A proximity switch, 6 × 6 × 30 mm, lies in a shallow seat on the side of a gripper. It must be held firmly, yet slide along its seat for setting. Measure from the M3.5 tapped hole in the gripper's face.

- The switch stands 5.5 mm proud of the face. Its near side is 3.35 mm from the hole's axis, its far side 9.35 mm.
- A second switch may be held in mirror image from a hole 25 mm away.
- The thread is 6.6 mm deep; the screw is a pan head, 16 mm long.
- Without a switch, the part must turn aside and stay on the gripper.
- Robot motion, indoors.
- 1,000 a year.

One screw should both hold this clamp and press the switch, so it is a post with an arm. The post is 9.5 mm high, which puts 6.5 mm of the 16 mm screw into the thread. It is 6.4 mm wide and clears the switch's near side by 0.15 mm.

The arm reaches 12.2 mm from the screw, across the whole switch, and leaves 0.6 mm to a twin opposite. Its underside slopes down toward the tip and meets the switch's far edge about 0.25 mm before the post touches the face. Tightening takes up that gap and becomes clamping force. The 3.9 mm hole gives the screw room as the post tips.

Aluminium 6061-T6 is enough for this load and mills easily from flat bar. A 1.1 mm radius relieves the root of the arm, where it bends.

CAD program (FreeCAD, mm):

```python
"""Switch clamp. Origin where its screw leaves the foot of the post."""

import FreeCAD as App
import Part
from FreeCAD import Vector

CLAMP_W, CLAMP_L = 6.4, 9.5
CLAMP_ARM, CLAMP_ARM_T, CLAMP_HOOK = 12.2, 2.7, (4.5, 9)  # two arms clear each other end to end, and each meets its switch 0.25 before the post bottoms
CLAMP_HOLE = 3.9
CLAMP_ROOT_R = 1.1


def clamp_outline():
    """Corners (x, z) of the switch clamp about its screw; the sixth is the root of the arm."""
    half = CLAMP_W / 2
    return [(0, half), (CLAMP_L, half), (CLAMP_L, -half), (CLAMP_HOOK[1], -CLAMP_ARM), (CLAMP_HOOK[0], -CLAMP_ARM), (CLAMP_L - CLAMP_ARM_T, -half), (0, -half)]


points = [Vector(x, -CLAMP_W / 2, z) for x, z in clamp_outline()]
outline = Part.Face(Part.makePolygon(points + points[:1]))
clamp = outline.extrude(Vector(0, CLAMP_W, 0))

root_x, root_z = clamp_outline()[5]
root = Vector(root_x, 0, root_z)
clamp = clamp.makeFillet(CLAMP_ROOT_R, [e for e in clamp.Edges if e.CenterOfMass.distanceToPoint(root) < 1e-4])

clamp = clamp.cut(Part.makeCylinder(CLAMP_HOLE / 2, CLAMP_L + 2, Vector(-1, 0, 0), Vector(1, 0, 0)))

result = clamp
Part.show(result)
```
